- Turns a long robot tool: it joins the gearbox shaft, the bearing and the tool.
- Datum: front face of the bearing's inner ring; forwards is positive.
- Bearing: bore 35, from 0 to -15. The inner ring has eight M4 threads on a 45 circle. The outer ring begins at about 66 across, stands still and may not be touched.
- Gearbox shaft: plain, 14 mm, from -34 to -2. It has no keyway.
- Behind the bearing there is a 40 mm bore, free down to -34.
- Tool side: ISO 9409-1-80-6-M8, with a 50 mm pilot, six M8 on an 80 circle and an 8 mm pin.
- Load: 44 N m of torque at peak and 250 N m of bending from the tool in a hard stop.
- One a year, in a dry hall.

With no keyway, the shaft is held by a taper clamping set, 14 x 26 x 17 mm, good for 61 N m against 44. It sits in a spigot that reaches back to -32, so it grips from -32 to -15, wholly behind the bearing.

The set swells the spigot by up to 0.08 mm on 26: 0.0031 x 71 GPa is about 220 MPa. Ordinary 6061 would be near its yield, so I choose 7075-T6. Behind the 8 mm centring land the spigot is 0.3 mm under the bearing's bore, which leaves room for the swelling.

A 60 mm land, 2 mm high, rests on the inner ring and keeps the 100 mm flange off the outer one. Eight M4 screws take the bending: 4 x 250 N m / (8 x 45 mm) is 2.8 kN each. The piece is turned, then drilled, tapped and reamed on the mill.

The part in OpenSCAD (millimetres):

```openscad
// Roll flange. Its spigot is relieved where the clamping set swells it.

$fn = 96;
EPS = 0.01;

LEAD_IN = 0.5;

// M4 screws into the bearing
CLEARANCE = 4.5;  // ISO 273, medium
COUNTERBORE = 7.5;

// M8 threads
THREAD = 8;
PITCH = 1.25;

CLAMPING_SET_OUTSIDE = 26;  // keyless taper bush for a 14 mm shaft

// crossed roller bearing
RING_BORE = 35;
RING_COUNT = 8;
RING_INNER = 45;

BARREL_D = 100;
FLANGE_L = 36;
FLANGE_STEP = 2;
FLANGE_LAND = 60;
FLANGE_SPIGOT_L = 32;
FLANGE_CENTRING = 8;
FLANGE_GRIP = 14;

// ISO 9409-1-80-6-M8
FLANGE_CIRCLE = 80;
FLANGE_PILOT = 50;
FLANGE_PILOT_L = 6;
FLANGE_PIN = 8;

// Cutters go down from z = 0.
module drill(d, depth) {
    translate([0, 0, -depth])
        cylinder(d = d, h = depth + EPS);
}

// Blind threads, with room under the screw's tip for the tap's lead.
module tap(m, pitch, engaged) {
    drill(m, engaged + ceil(3.5 * pitch));
}

module counterbore(through, grip) {
    drill(CLEARANCE, through + EPS);
    drill(COUNTERBORE, through - grip);
}

// A bored seat with its lead-in.
module seat(d, depth) {
    drill(d, depth);
    translate([0, 0, -LEAD_IN])
        cylinder(r1 = d / 2, r2 = d / 2 + LEAD_IN + EPS, h = LEAD_IN + EPS);
}

module on_circle(d, count = 4, start = 45) {
    for (k = [0 : count - 1])
        rotate([0, 0, start + k * 360 / count])
            translate([d / 2, 0, 0])
                children();
}

// The turned body, with a lead-in at both ends and a taper up to the centring.
module body() {
    relieved = (RING_BORE - 0.3) / 2;
    centring = (RING_BORE - 0.02) / 2;
    rotate_extrude($fn = 192)
        polygon([
            [0, -FLANGE_SPIGOT_L],
            [relieved - LEAD_IN, -FLANGE_SPIGOT_L],
            [relieved, -FLANGE_SPIGOT_L + LEAD_IN],
            [relieved, -FLANGE_CENTRING - 2],
            [centring, -FLANGE_CENTRING],
            [centring, 0],
            [FLANGE_LAND / 2, 0],
            [FLANGE_LAND / 2, FLANGE_STEP],
            [BARREL_D / 2, FLANGE_STEP],
            [BARREL_D / 2, FLANGE_L - LEAD_IN],
            [BARREL_D / 2 - LEAD_IN, FLANGE_L],
            [0, FLANGE_L]
        ]);
}

module flange() {
    difference() {
        body();
        translate([0, 0, FLANGE_L]) {
            seat(FLANGE_PILOT, FLANGE_PILOT_L);
            translate([0, 0, -FLANGE_PILOT_L])
                seat(CLAMPING_SET_OUTSIDE, FLANGE_L + FLANGE_SPIGOT_L);
            on_circle(RING_INNER, RING_COUNT)
                counterbore(FLANGE_L, FLANGE_GRIP);
            on_circle(FLANGE_CIRCLE, 6, 30)
                tap(THREAD, PITCH, 14);
            translate([FLANGE_CIRCLE / 2, 0, 0])
                drill(FLANGE_PIN, 12);
        }
    }
}

flange();
```
